Each of three solvent vessels, two tanks and a spill basin, empties through a fitting like this at its lowest point. It joins the floor to a drain tube and holds a strainer.

- Datum: centre of the floor's hole, on the floor's underside. The hole is 34.35 mm, in 1.5 mm sheet, in a flat gutter 70 mm wide.
- Strainer: a disc 29.5 mm across and 1.5 mm thick, pierced out to a 25 mm circle. It must lie flush with the floor's upper face and lift out. A screw head hangs 2.2 mm below it.
- Tube: 19.05 mm outside, 1.6 mm wall, its end 8 mm below the datum.
- Under the tanks, from 9.5 mm down, the fitting hangs in a sleeve of 47.8 mm bore. Cabinet air is drawn through the gap between them.
- Flow: 9.4 litres in two minutes, by gravity.
- Acetone, isopropanol and NMP, 15 to 35 °C.
- 120 a year.

Every surface here is round and on one axis, so the boss is turned from 316L bar, which welds to both the floor and the tube.

A 34 mm spigot, 1.5 mm high, fills the floor's hole and ends level with its upper face. Below it the body is 38 mm across, which gives a shoulder against the floor and still leaves a 4.9 mm air gap in the sleeve.

The spigot is bored to 30 mm as a pocket for the strainer, which rests on a 2 mm step. Under it a funnel narrows from 26 to 16 mm. A straight 16 mm bore would cover the strainer's outer holes; the funnel leaves them all open. Through the 16 mm bore, 9.4 litres in two minutes is only 0.39 m/s.

From below, a 19.25 mm socket, 8 mm deep, locates the tube for welding. Its end stops on a step, where the bores differ by only 0.15 mm, so little liquid can stay. The body is 16 mm high.

The model, in build123d:

```python
"""Drain boss."""

from build123d import *

SHEET = 1.5
BOSS_D, BOSS_H, BOSS_SPIGOT, BOSS_MOUTH, BOSS_BORE, BOSS_SOCKET, STRAINER_SEAT = 38, 16, 34, 26, 16, 8, 30
SOCKET_D = 19.25
ON = (Align.CENTER, Align.CENTER, Align.MIN)
UNDER = (Align.CENTER, Align.CENTER, Align.MAX)
DOWN = Rot(0, 180, 0)


def ring(outside, bore, height):
    with BuildPart() as part:
        Cylinder(outside / 2, height, align=ON)
        Hole(bore / 2)
    return part.part


# A funnel under the strainer's seat, and a socket for the welded tail
with BuildPart() as part:
    Cylinder(BOSS_D / 2, BOSS_H, align=UNDER)
    add(ring(BOSS_SPIGOT, STRAINER_SEAT, SHEET))
    Cone(BOSS_BORE / 2, BOSS_MOUTH / 2, (BOSS_MOUTH - BOSS_BORE) / 2, align=UNDER, mode=Mode.SUBTRACT)
    with Locations(Pos(Z=-BOSS_H) * DOWN):
        CounterBoreHole(BOSS_BORE / 2, SOCKET_D / 2, BOSS_SOCKET)

result = part.part
```
